- Stands on a deck and carries the pivot of a small lever that holds a gripper's lower jaw.
- Datum: deck surface, directly below the pivot, in the plane of the bracket's face toward the lever; y points to the lever, z up.
- Pivot: a shoulder screw along y at z = 44.7 with 6 mm of M3 thread. An 8 mm bush flange runs against the face.
- Deck: two 2 mm pins, 3 mm proud, at (-4.5, -8.7) and (1.7, -2.3); M2.5 threads at (-8.6, -8.2) and (-8.6, -2.8).
- The jaw's shank passes at x = 5. A tape runs overhead at z = 50.5.
- Load at the pivot: 6 N along x, and a tilting moment of 0.35 N m about x.
- The pivot's place must come right without setting.
- 40 a year, used indoors.

The bracket has to put a pivot in the right place, 44.7 mm up, between a jaw and a tape. I make it one upright block with a foot, milled from C45 and nickel plated.

The post is 8 mm wide, as wide as the bush's flange, and stays 1 mm from the jaw's shank. A round top of 4 mm radius ends at 48.7, so the tape passes 1.8 mm above it.

Across the lever's face the post is 11 mm deep. That gives room for a blind M3 thread 7.5 deep and resists the tilting moment: 350 N mm on an 8 x 11 section is about 2 MPa.

The foot, 5 mm thick, goes to the left only, away from the jaw, and takes both screws. Two blind holes underneath, 0.02 mm over the pins and 3.5 deep, locate the bracket, so the screws only clamp.

The model, in build123d:

```python
"""Pivot bracket."""

from build123d import *

Y = Vector(0, 1, 0)
Z = Vector(0, 0, 1)
CUT = Mode.SUBTRACT
RISING = (Align.CENTER, Align.CENTER, Align.MIN)
PITCH = {1.6: 0.35, 2: 0.4, 2.5: 0.45, 3: 0.5, 4: 0.7, 5: 0.8}
CLEAR = {2: 2.4, 2.5: 2.9, 3: 3.4, 5: 5.5}
LEAD_IN = 0.3
RUN = 0.02  # the play of a ground shaft or pin
BASE_T = 6
BASE_Z = 2.5  # height of the base plate's underside
RAIL_L = 150
RAIL = Vector(-RAIL_L, 0, BASE_Z + BASE_T)
SCREW_H = 12.5
AXIS_Z = RAIL.Z + SCREW_H
PIN_D = 2
BLOCK_X = -107
BLOCK_TOP = 7.5
POCKET_R = 2.1
SUB = Vector(BLOCK_X, 0, AXIS_Z + BLOCK_TOP)
SUB_T = 12
DECK_T = 6
DECK = SUB + Z * (SUB_T + DECK_T)
FOOT_T = 5
PIVOT = Vector(-117.5, 17.5, DECK.Z + 44.7)  # on the lever's near face
BUSH_FLANGE_T = 1.3
BRACKET = Vector(PIVOT.X, PIVOT.Y - BUSH_FLANGE_T, DECK.Z)
BRACKET_W, BRACKET_T, BRACKET_FOOT_L = 8, 11, 8
BRACKET_HOLES = [Vector(-8.6, y, 0) for y in (-8.2, -2.8)]
BRACKET_DOWELS, BRACKET_DOWEL_DEPTH = [Vector(-4.5, -8.7, 0), Vector(1.7, -2.3, 0)], 3.5


def span(u, v, radius=0, mode=Mode.ADD):
    """A rectangle from u[0] to u[1] and from v[0] to v[1]."""
    with Locations((sum(u) / 2, sum(v) / 2)):
        if radius:
            RectangleRounded(u[1] - u[0], v[1] - v[0], radius, mode=mode)
        else:
            Rectangle(u[1] - u[0], v[1] - v[0], mode=mode)


def both(width):
    return (-width / 2, width / 2)


def corners_at(sketch, *places):
    return [sketch.vertices().sort_by_distance((*place, 0))[0] for place in places]


def bore(places, way, d, depth, point=False, lead=0):
    """Holes from each place along way, with a drill's point or a lead-in."""
    with Locations(*[Plane(origin=place, z_dir=way) for place in places]):
        Cylinder(d / 2, depth, align=RISING, mode=CUT)
        if lead:
            Cone(d / 2 + lead, d / 2, lead, align=RISING, mode=CUT)
        if point:
            with Locations((0, 0, depth)):
                Cone(d / 2, 0, 0.3 * d, align=RISING, mode=CUT)


def blind_thread(places, way, d, depth):
    bore(places, way, d, depth)
    bore(places, way, d - PITCH[d], depth + 3 * PITCH[d], point=True)


high, heel = PIVOT.Z - BRACKET.Z, -BRACKET_W / 2
with BuildPart() as bracket:
    with BuildSketch(Plane.XZ) as face:
        span(both(BRACKET_W), (0, high))
        span((heel - BRACKET_FOOT_L, 0), (0, FOOT_T))
        with Locations((0, high)):
            Circle(BRACKET_W / 2)
        fillet(corners_at(face, (heel, FOOT_T)), POCKET_R)
    extrude(amount=BRACKET_T)
    blind_thread([Z * high], -Y, 3, 7.5)
    bore(BRACKET_HOLES, Z, CLEAR[2.5], FOOT_T)
    bore(BRACKET_DOWELS, Z, PIN_D + RUN, BRACKET_DOWEL_DEPTH, lead=LEAD_IN)
    bore(BRACKET_DOWELS, Z, PIN_D - 0.2, BRACKET_DOWEL_DEPTH + 0.8, point=True)

result = bracket.part
```
